A robot shows its state by a glowing band just above its tool flange, and this is the band's window. It surrounds an aluminium neck of 89 mm diameter, in a groove 9 mm high between two metal faces, and should lie within 0.3 mm of the 93 mm skin. A green LED strip, 88.2 mm across its outside, shines outward from 3.5 to 8.5 mm above the groove's lower face. Screws pull the two metal parts together, and their clamping force must not pass through the window. The joint has to keep out dust and splashes, and the band may be knocked by cartons. 600 a year.

The window must spread the strip's light and survive knocks, so I choose a diffusing polycarbonate and mould it.

The ring is 8.75 mm high in a 9 mm groove. The 0.25 mm left over takes a film of clear sealant. The metal parts therefore meet each other first, and the screws do not squeeze the plastic.

Its bore is 89.8 mm at the bottom and 89.6 mm at the top, so it slips over the 89 mm neck and, when centred, leaves at least 0.7 mm to the strip. Outside it tapers from 93.2 to 93 mm, which puts it at most 0.1 mm proud of the skin as long as it is centred. The bore alone doesn't centre it: the ring can slide 0.36 mm sideways on the neck and would then stand 0.46 mm proud, more than the 0.3 mm allowed. So three pieces of 0.3 mm shim, 3 mm high and evenly spaced, must go between neck and ring when it is bonded. They keep it within 0.25 mm of the skin, and stay in place below the strip. The wall is 1.7 mm throughout, which helps it cool evenly and glow evenly.

The slight taper outside is the mould's draft. With no clips or holes, the ring is simply bonded in.

The part in build123d (millimetres):

```python
"""Flange light ring. Its axis is z, and the tool is below; the groove's lower face lies at z = -124 and its upper face at z = -115."""

import math
from dataclasses import dataclass
from build123d import *

SUNK = 0.15  # a countersunk head lies this far under the face
RUNNING_GAP = 0.5  # between two links


@dataclass(frozen=True)
class Coupling:
    """A link's neck takes the next piece's spigot on a ledge; a dowel in the ledge clocks it, and a rubber ring hides the radial screws."""
    name: str
    r: float  # outside of the ring
    band: float  # width of the ring
    rubber: float
    wall: float
    ledge: float
    spigot_wall: float
    screws: tuple  # count, thread, length
    dowel: tuple  # diameter, length

    neck_r = property(lambda c: c.r - c.rubber)
    socket_r = property(lambda c: c.neck_r - c.wall)
    room_r = property(lambda c: c.socket_r - c.ledge)
    neck = property(lambda c: c.band - RUNNING_GAP)
    row = property(lambda c: round(1.12 * c.screws[1] + SUNK + 1, 2))  # as near the root as the countersink can work, which leaves the most metal toward the rim


SMALL = Coupling("Wrist", 46.5, 9, 2, 3.5, 4, 7, (12, 3, 10), (2, 6))
FLANGE_LIGHT = (-124, -115)
SEALANT = 0.25  # a clear film over the light ring, so that the tool plate's screws clamp metal on metal


def corners(points):
    """The plain corners of an outline; a third number on a point is its chamfer."""
    out = []
    for before, point, after in zip([points[-1], *points], points, [*points[1:], points[0]]):
        if len(point) == 2:
            out.append(point)
            continue
        for other in (before, after):
            share = point[2] / math.dist(point[:2], other[:2])
            out.append(tuple(p + (o - p) * share for p, o in zip(point[:2], other)))
    return [p for p, q in zip(out, [*out[1:], out[0]]) if math.dist(p, q) > 1e-6]


def half_section(points):
    """The sketch of a turned shape, from (radius, z) points."""
    return Face(Wire.make_polygon([(r, 0, z) for r, z in corners(points)]))


def drill(patterns):
    """Cuts patterns of holes into the piece that is being built."""
    for h in patterns:
        r = h.d / 2
        mouth = [(r, 0)]
        if h.tap:
            mouth = [(r, -h.thread), (h.tap / 2, -h.thread), (h.tap / 2, 0)]
        if h.counterbore:
            mouth = [(r, -h.counterbore[1]), (h.counterbore[0] / 2, -h.counterbore[1]), (h.counterbore[0] / 2, 0)]
        if h.countersink:
            mouth = [(r, r - h.countersink / 2), (h.countersink / 2 + 0.2, 0)]
        point = 0 if h.flat else r / math.tan(math.radians(h.point / 2))
        section = half_section([(0, -h.depth - point), (r, -h.depth), *mouth[:-1], (mouth[-1][0], 0.2), (0, 0.2)])
        cutter = Solid.revolve(section, 360, Axis.Z)
        add([place * cutter for place in h.places], mode=Mode.SUBTRACT, clean=False)


def flange_light_profile():
    low, high = FLANGE_LIGHT[0], FLANGE_LIGHT[1] - SEALANT
    return [(SMALL.neck_r + 0.4, low), (SMALL.r + 0.1, low), (SMALL.r, high), (SMALL.neck_r + 0.3, high)]


profile = flange_light_profile()
patterns = ()

with BuildPart() as piece:
    revolve(half_section(profile), Axis.Z)
    drill(patterns)

result = piece.part
```
